Good parts, 72 g each, are let go above a small chute and slide over the table's front edge into a bin. Design the chute's side panels.

Datum: the table's top front edge, y to the rear, z up. Parts are released at y = 196 with their underside at z = 168. The gripper's fingers come down to z = 176.5, so stay below 172. A turning table limits the rear to y = 250.

Between the panels lie a front sheet at y = −80, a back sheet with its rear face at y = 228, and a slide. The slide falls from y = 226, z = 146 to the table's edge, then hangs as an apron at y = −2 down to z = −130. A 30 mm square lug on the table meets the outside of one panel at y = 30. Parts must not escape sideways. Hands clear jams here. Two a year.

Each panel only has to close the side and hold the other sheets in line. A flat piece of 1.5 mm stainless 304 does that, resists the rubbing of copper parts and needs no paint. It weighs about 0.7 kg.

The outline is an L with six straight edges. Above the table it runs from y = −80 to 228 and up to z = 168, level with the released part's underside and 8.5 mm under the fingers. In front of the table a leg 78 mm wide hangs down to z = −130, so parts stay enclosed until they drop into the bin.

I don't trim the panel along the slide. Left full, its straight lower edge stands on the table and carries the chute, and the sheets can be welded against a flat face.

Laser cutting gives the whole shape without a bend. The cut edges are broken by 0.3 mm on both faces, because hands reach in.

CAD program (build123d, mm):

```python
"""Chute side."""

from build123d import *

EDGE_BREAK = 0.3  # on the whole cut outline, on both faces; the short edges at its corners are dressed by hand and drawn sharp
CHUTE_Y = (-80, 228)
CHUTE_Z = (-130, 168)
CHUTE_T = 1.5


def slab(plane, outline, thickness, radius=0, mode=Mode.ADD):
    """An outline on a plane, extruded along the plane's normal."""
    with BuildSketch(plane) as face:
        Polygon(*outline, align=None)
        if radius:
            fillet(face.vertices(), radius)
    extrude(face.sketch, thickness, dir=plane.z_dir, mode=mode)


def broad_faces(sheet, thickness):
    """The flat faces of a sheet, without the narrow ones that the laser leaves."""
    return sheet.faces().filter_by(GeomType.PLANE).filter_by(lambda face: 2 * face.area > thickness * face.outer_wire().length)


def cut_edges(sheet, thickness, faces=None):
    """The cut outline of a sheet on these broad faces, or on all."""
    broad = broad_faces(sheet, thickness)
    cut = [edge for face in sheet.faces().filter_by(GeomType.PLANE) if face not in broad for edge in face.edges()]
    return ShapeList(edge for face in faces or broad for edge in face.outer_wire().edges() if edge in cut)


def break_edges(edges, size):
    """With a size of 0 the piece stays as the laser leaves it."""
    if size:
        chamfer(edges, size)


edge = EDGE_BREAK

(front, rear), (low, top) = CHUTE_Y, CHUTE_Z
with BuildPart() as part:
    slab(Plane.YZ, [(front, low), (-2, low), (-2, 0), (rear, 0), (rear, top), (front, top)], CHUTE_T)
    break_edges(cut_edges(part, CHUTE_T), edge)

result = part.part
```
